A robot's welding torch sits in a shock sensor and tilts up to 10° any way when it is knocked; this piece, one for each of 1,000 robots a year, must keep spatter out of the gap and cover the live metal holder, at welding voltage and near the arc's heat. From the sensor's front face as datum, the torch pivots 18.5 mm behind; a 53 mm barb on the sensor ends at the face, with its crest 2.5 mm behind it and a groove of 51.8 mm behind that. The holder is 28 mm across from 4 to 42 mm in front, with the head of its clamp screw standing 1.2 mm proud at 36 mm, and an 18 mm steel-jacketed neck begins at 45 mm.

The boot has to insulate, stand heat and fold, then let the torch return. Silicone does all three.

It is held by stretch alone. The skirt's mouth is moulded at 51.4 mm for the 53 mm barb. The other end grips twice: 26.4 to 26.6 mm on the 28 mm holder, and 17 mm on the 18 mm neck, about a twentieth under in both cases. These two grips are only 2.5 and 3 mm long, so the boot must be pushed fully home against the holder's end.

In between, the wall is 1.6 to 2 mm, thinnest just in front of the barb, and the skirt narrows like a cone. When the torch tilts 10°, the holder's front end moves 60.5 × tan 10° = 11 mm sideways; a thin cone folds on one side and stretches on the other without pushing the torch back hard.

Outside and bore both shrink steadily from skirt to neck. So a plain cavity and core open in one line, with no undercut to tear the part.

CAD program (FreeCAD, mm):

```python
"""Torch boot. z runs forward along the torch; the sensor's front face is at z = 78."""

import FreeCAD as App
import Part
from FreeCAD import Vector


def turned(outside, inside):
    """A round body about z from its profiles (diameter, z), both rising."""
    points = [Vector(d / 2, 0, z) for d, z in [*outside, *inside[::-1]]]
    profile = Part.Face(Part.makePolygon(points + points[:1]))
    return profile.revolve(Vector(0, 0, 0), Vector(0, 0, 1), 360)


SENSOR_END = 78
BOOT_BARB, BOOT_START = 53, SENSOR_END - 5  # the boot is stretched over a barb
JACKET_D = 18
HOLDER_END = 120
HOLDER_HEAD = 28
BOOT_SKIRT, BOOT_END = 103, HOLDER_END + 6  # its thin skirt folds as the torch tilts; its bores are moulded a twentieth under holder and neck
BOOT = ([(58.5, BOOT_START), (55, SENSOR_END), (41, BOOT_SKIRT), (36, BOOT_SKIRT + 6), (34, HOLDER_END), (22, BOOT_END)],
        [(BOOT_BARB - 1.6, BOOT_START), (BOOT_BARB - 1.8, SENSOR_END + 1), (37, BOOT_SKIRT), (HOLDER_HEAD + 4, BOOT_SKIRT + 6), (HOLDER_HEAD + 3, HOLDER_END - 3), (HOLDER_HEAD - 1.4, HOLDER_END - 2.5),
         (HOLDER_HEAD - 1.6, HOLDER_END), (JACKET_D - 0.8, HOLDER_END), (JACKET_D - 1, BOOT_END)])

result = turned(*BOOT)
Part.show(result)
```
